- Ties the lower edge of a drone's battery bay together and passes landing loads into the frame; the bay needn't be sealed below. Datum: centre, x forward, y left.
- The plastic bay housing stands on it. Its lower edge, left half: (132, 14), (131, 43), (119, 60), (74.5, 104), (55, 104), (37, 63), (-37, 63), (-55, 104), (-74.5, 104), (-107, 71.5), (-114, 45).
- The housing has M3 feet in its side notches, at (±42, ±92).
- Upright posts, 7 mm across, stand on it at (±60.1, ±91.2). An M4 bolt comes up into each from a damper below.
- In a hard landing a ring, 22 mm outside and 18 inside, strikes the underside round each post with 390 N.
- A panel socket sits at (119, 0): 16 mm shank with a flat 7 mm ahead of its axis, which must keep it from turning.
- Wet grass and dust; weight matters.
- 100 a year.

Each landing blow arrives in a ring close round a post, so the sheet bends only over the 5.5 mm between them. I estimate under 200 MPa there, so flat 1.5 mm 6061-T6, cut by laser, is enough.

The edge follows the housing except at the notches. There it runs out to a shallow waist at y = 88, so that the housing's feet have metal under their bolts. Round each post I keep the sheet whole: the 22 mm ring ends 1.8 mm inside the outer edge and 1.2 mm short of the nearest window.

Elsewhere the plate only ties the bay's walls together, so seven windows take out weight. Three of 64 x 88 lie along the middle, with 7 mm webs between them, and four of 48 x 26 lie outside. The post holes are 4.5 mm, because the posts are located from above and must not fight this plate. The socket's hole is D-shaped with 0.15 mm of play, so its flat sets the direction of the plug's key.

The part in CadQuery (millimetres):

```python
"""Floor plate."""

from math import sqrt
import cadquery as cq

PLATE = 1.5
M3_CLEAR = 3.4
M4_CLEAR = 4.5
WINDOW_R = 5
BAY_BACK = -114
BAY_SIDE = [(119, 60), (74.5, 104), (55, 104), (37, 63), (-37, 63), (-55, 104), (-74.5, 104), (-107, 71.5), (BAY_BACK, 45)]
BAY_CHIN = [(132, 14), (131, 43)]
FLOOR_WAIST = [(48, 104), (18, 88), (-18, 88), (-48, 104)]
FLOOR_WINDOWS = [(x, 0, 64, 88) for x in (-71, 0, 71)] + [(x, y, 48, 26) for x in (-73, 73) for y in (-66, 66)]
FOOT_BOLT = (42, 92)
PAWL_AT = (107, -22)
PAYLOAD_AT = (119, 0)
PAYLOAD_SHANK = (16, 12)
PAYLOAD_FLAT = 7


def both_sides(half):
    """A closed outline from its left half."""
    return [*half, *((x, -y) for x, y in reversed(half))]


def four(point):
    return [(sx * point[0], sy * point[1]) for sx, sy in ((1, -1), (1, 1), (-1, 1), (-1, -1))]


def on_deck(point):
    """x and y, in the front left quarter, of a point given by its distance out along a drone arm at 45 degrees and its distance across that arm toward the nose."""
    return ((point[0] + point[1]) / sqrt(2), (point[0] - point[1]) / sqrt(2))


def plate(points, windows=()):
    """A flat piece: windows are (x, y, length, width)."""
    body = cq.Workplane("XY").polyline(points).close().extrude(PLATE).edges("|Z").fillet(2)
    for x, y, length, width in windows:
        window = (
            cq.Workplane("XY", origin=(x, y, 0))
            .rect(length, width)
            .extrude(PLATE)
            .edges("|Z")
            .fillet(WINDOW_R)
        )
        body = body.cut(window)
    return body


BAY_POSTS = four(on_deck(PAWL_AT))


def payload_shank(play=0):
    """Its flat keeps the socket from turning, and so sets its key."""
    r = PAYLOAD_SHANK[0] / 2 + play
    flat = PAYLOAD_FLAT + play
    half = sqrt(r**2 - flat**2)
    return (
        cq.Workplane("XY", origin=(*PAYLOAD_AT, 0))
        .moveTo(flat, -half)
        .lineTo(flat, half)
        .threePointArc((-r, 0), (flat, -half))
        .close()
        .extrude(PLATE)
    )


edge = both_sides([*BAY_CHIN, *BAY_SIDE[:2], *FLOOR_WAIST, *BAY_SIDE[-3:]])
result = (
    plate(edge, FLOOR_WINDOWS)
    .cut(payload_shank(0.15))
    .faces(">Z")
    .workplane(origin=(0, 0, PLATE))
    .pushPoints(BAY_POSTS)
    .hole(M4_CLEAR)
    .pushPoints(four(FOOT_BOLT))
    .hole(M3_CLEAR)
)
```
